Closing the back of a servo motor's housing, this piece holds the rear bearing and carries the encoder and its cover. From its seat on the 80 mm square housing (z = 0, positive to the encoder, angles from X), whose corners are channelled from 26 mm off the axis both ways as key room for the M6 mounting bolts on a 90 mm circle at 45°, it enters a 73 mm bore, takes a floating 35 x 11 mm bearing from z = -7.5 to 3.5 with 2 mm behind it for a wave washer, passes a 12 mm shaft, offers an earth contact at z = -2.5, radius 26.5, 30°, with an M3 screw from behind, seats a cover of 67 mm bore at z = 6.5 with a 72 x 1.5 mm O-ring, and holds a spring plate at z = 16.5 by M3 screws 28 mm either side of the axis. On an 83 mm circle M4 body screws end here at 32° and M3 cover screws at 58°, and a 2 mm clocking pin passes at radius 40.3, 69°; loads are 103 N sideways and 98 N from the washer, and 10,000 are needed a year.

Bosses, posts and a hub grow from both faces of a thin plate, which suits an A380 die casting. Lathe cuts from both sides then bring the seats true.

The plate is 6.5 mm thick at its rim, which gives the M4 screws 6.5 mm of thread. Inside the rim it thins to a 3 mm web. The bearing hub has a 3.5 mm wall and reaches 8 mm into the motor, so the bearing takes up little extra length. Its seat goes on to z = 5.5 for the washer, with 3 mm of metal behind.

Two posts, 7 mm across at the top, lift the spring plate to its height and are faced in the same setting as the cover's pilot. The O-ring groove is 1.15 mm deep, so the 1.5 mm cord is squeezed by 0.35 mm. Its inner wall is 72.8 mm across and stretches the ring slightly, so that it stays put during assembly. Only about 1 mm of land remains outside the groove at the corner channels. To leave that much, the bracket's channels start at 26.5 mm, 0.5 mm further out than the housing's. The mounting bolts' 10 mm heads reach in to 26.8 mm, so they and their key still pass.

The part in CadQuery (millimetres):

```python
"""Rear bracket."""

from math import copysign, cos, radians, sin, tan
import cadquery as cq

frame = 80
flange_t = 9.5
housing_length = 73
bracket_t = 6.5
housing_x = flange_t
bracket_x = housing_x + housing_length
channel_r = 5
edge_r = 1.2
rear_channel_at = 26.5
screw_circle = 83
body_screw_angle = 32  # body screws and cover screws form two opposite pinwheels
cover_screw_angle = 90 - body_screw_angle
stock = 0.6  # machining stock on the die castings
draft = 1.5
core_draft = 3
lead_in = 0.5
slip, loose_slip = 0.04, 0.12  # play of the spigot in the housing, and of the pilot in the cover; taken off their diameters
SCREWS = {2.5: (4.5, 2.5, 2, 0.45, 2.9), 3: (5.5, 3, 2.5, 0.5, 3.4), 4: (7, 4, 3, 0.7, 4.5)}
body_screw = 4
small_screw = 3
valley_r = 33.5
rear_bore = 73
clock_pin = (2, 12)
clock_r = 40.3
clock_angle = 69
rear_bearing = (15, 35, 11)  # 6202
rear_bearing_x = 75
wave_room = 2
rear_hub_r, rear_hub_h, rear_web, rear_spigot_h = 21, 8, 3.5, 2.5
rear_seat_z = rear_bearing_x + rear_bearing[2] + wave_room - bracket_x
rear_wall_z, shaft_hole = 8.5, 14
cover_pilot_d, cover_pilot_h = 67, 2.5
oring_d = 72.8
oring_groove = (2, 1.15)
post_circle, post_d, post_tap = 56, 7, 6.5  # posts for the encoder's spring plate
earth_r = 26.5
earth_angle = 30
spring_x = 99


def polar(r, angle):
    return r * cos(radians(angle)), r * sin(radians(angle))


def lean(height, angle=core_draft):
    """How far a drafted wall moves over its height."""
    return height * tan(radians(angle))


def revolved(points):
    """A closed profile from (r, z) points, turned about the Z axis; a third number rounds that corner."""
    profile = cq.Sketch().polygon([p[:2] for p in (*points, points[0])])
    for p in points:
        if len(p) == 3:
            corner = cq.selectors.NearestToPointSelector((p[0], p[1], 0))
            profile = profile.reset().vertices(corner).fillet(p[2])
    return cq.Workplane("XZ").placeSketch(profile.reset()).revolve(360, (0, 0, 0), (0, 1, 0))


def channelled_square(at):
    """The body's outline: the square less its four corner channels."""
    return (
        cq.Sketch()
        .rect(frame, frame)
        .rarray(frame, frame, 2, 2)
        .rect(frame - 2 * at, frame - 2 * at, mode="s")
        .reset()
        .vertices("<X or >X or <Y or >Y")
        .fillet(edge_r)
        .reset()
        .vertices(cq.selectors.BoxSelector((-at - 0.1, -at - 0.1, -1), (at + 0.1, at + 0.1, 1)))
        .fillet(channel_r)
        .reset()
    )


def blind_hole(d, depth, pitch):
    """A tapped hole down from z = 0: the thread at its major diameter, then the tap drill and its point."""
    core, drilled = (d - pitch) / 2, depth + 2 * pitch
    return revolved([(0, 0), (d / 2, 0), (d / 2, -depth), (core, -depth), (core, -drilled), (0, -drilled - core * tan(radians(20)))])


def collar(r, z, height, angle=core_draft):
    """A cast spigot that stands on the face at z: radius r at its end, with draft and a root radius."""
    foot, sunk = r + lean(abs(height), angle), z - copysign(0.5, height)
    return revolved([(0, z + height), (r, z + height), (foot, z, 0.8), (foot + 1, z), (foot + 1, sunk), (0, sunk)])


def turned_off(face, z):
    """What the lathe takes away between a turned face and the plane at z."""
    return revolved([(face[0][0], z), *face, (face[-1][0], z)])


def bored_out(face, z):
    """What a boring bar that enters from the plane at z takes away."""
    return revolved([(0, z), (face[0][0], z), *face, (0, face[-1][1])])


def bracket_casting():
    front, back, hub_end, post_end = -stock, bracket_t + stock, -rear_hub_h - stock, spring_x - bracket_x + stock
    spigot_r, spigot_end = rear_bore / 2 + stock - 0.2, -rear_spigot_h - stock
    pilot_r, pilot_end = cover_pilot_d / 2 + stock, back + cover_pilot_h
    seat_r, seat_floor, hole_r = rear_bearing[1] / 2 - stock, rear_seat_z - stock, shaft_hole / 2 - stock
    casting = (
        cq.Workplane("XY", origin=(0, 0, front))
        .placeSketch(channelled_square(rear_channel_at))
        .extrude(back - front, taper=draft)
        .union(collar(spigot_r, front, -rear_spigot_h))
        .union(collar(pilot_r, back, cover_pilot_h))
    )
    # Motor side: the valley, the bearing hub and the earth boss
    valley = revolved([(0, spigot_end), (valley_r, spigot_end), (valley_r - lean(rear_web - spigot_end), rear_web, 1), (0, rear_web)])
    boss_r, boss_h = post_d / 2 - 0.3, rear_web - spigot_end
    earth_boss = cq.Solid.makeCone(boss_r, boss_r + lean(boss_h), boss_h, cq.Vector(*polar(earth_r, earth_angle), spigot_end))
    casting = casting.cut(valley).union(collar(rear_hub_r, rear_web, hub_end - rear_web, 2)).union(earth_boss)
    # Encoder side: the dish inside the pilot, and two posts
    dish = revolved([(0, rear_wall_z), (rear_hub_r - 4, rear_wall_z, 1), (rear_hub_r - 1, bracket_t, 1), (pilot_r - 3, bracket_t, 1), (pilot_r - 2.8, pilot_end), (0, pilot_end)])
    posts = (
        cq.Workplane("XY", origin=(0, 0, bracket_t))
        .polarArray(post_circle / 2, 0, 360, 2)
        .circle(post_d / 2 + lean(post_end - bracket_t))
        .extrude(post_end - bracket_t, taper=core_draft)
    )
    casting = casting.cut(dish).union(posts)
    # Cored bearing seat and shaft hole
    core = revolved([(0, hub_end), (seat_r + 0.3, hub_end), (seat_r - 0.2, seat_floor, 0.8), (hole_r, seat_floor), (hole_r - 0.3, rear_wall_z), (0, rear_wall_z)])
    return casting.cut(core)


rear_spigot_r, cover_pilot_r = (rear_bore - slip) / 2, (cover_pilot_d - loose_slip) / 2
bracket_front = [(rear_bearing[1] / 2 - 2, -rear_hub_h), (rear_hub_r + 1, -rear_hub_h), (rear_hub_r + 1, -rear_spigot_h), (rear_spigot_r - lead_in, -rear_spigot_h),
                 (rear_spigot_r, lead_in - rear_spigot_h), (rear_spigot_r, 0), (frame * 0.62, 0)]
rear_seat = [(rear_bearing[1] / 2 + lead_in, -rear_hub_h), (rear_bearing[1] / 2, lead_in - rear_hub_h), (rear_bearing[1] / 2, rear_seat_z),
             (shaft_hole / 2, rear_seat_z), (shaft_hole / 2, rear_wall_z + 1)]
bracket_back = [(post_circle / 2 - post_d, spring_x - bracket_x), (cover_pilot_r - 0.9, spring_x - bracket_x), (cover_pilot_r - 0.9, bracket_t + cover_pilot_h + 0.9 - lead_in),
                (cover_pilot_r, bracket_t + cover_pilot_h - lead_in), (cover_pilot_r, bracket_t), (frame * 0.62, bracket_t)]
oring_groove_r = (oring_d + oring_groove[0]) / 2

pitch = SCREWS[small_screw][3]
bracket = bracket_casting()
for cut in (turned_off(bracket_front, -15), bored_out(rear_seat, -15), turned_off(bracket_back, 25)):
    bracket = bracket.cut(cut)
groove = (
    cq.Workplane("XY", origin=(0, 0, bracket_t))
    .circle(oring_groove_r + oring_groove[0] / 2)
    .circle(oring_groove_r - oring_groove[0] / 2)
    .extrude(-oring_groove[1])
)
bracket = (
    bracket.cut(groove)
    .polarArray(screw_circle / 2, body_screw_angle, 360, 4)
    .circle(body_screw / 2)
    .cutThruAll()
    .polarArray(screw_circle / 2, cover_screw_angle, 360, 4)
    .circle(small_screw / 2)
    .cutThruAll()
)
for x in (post_circle / 2, -post_circle / 2):
    bracket = bracket.cut(blind_hole(small_screw, post_tap, pitch).translate((x, 0, spring_x - bracket_x)))
bracket = (
    bracket.pushPoints([polar(earth_r, earth_angle)])
    .circle(SCREWS[small_screw][4] / 2)
    .cutThruAll()
    .pushPoints([polar(clock_r, clock_angle)])
    .circle(clock_pin[0] / 2)
    .cutThruAll()
)

result = bracket
```
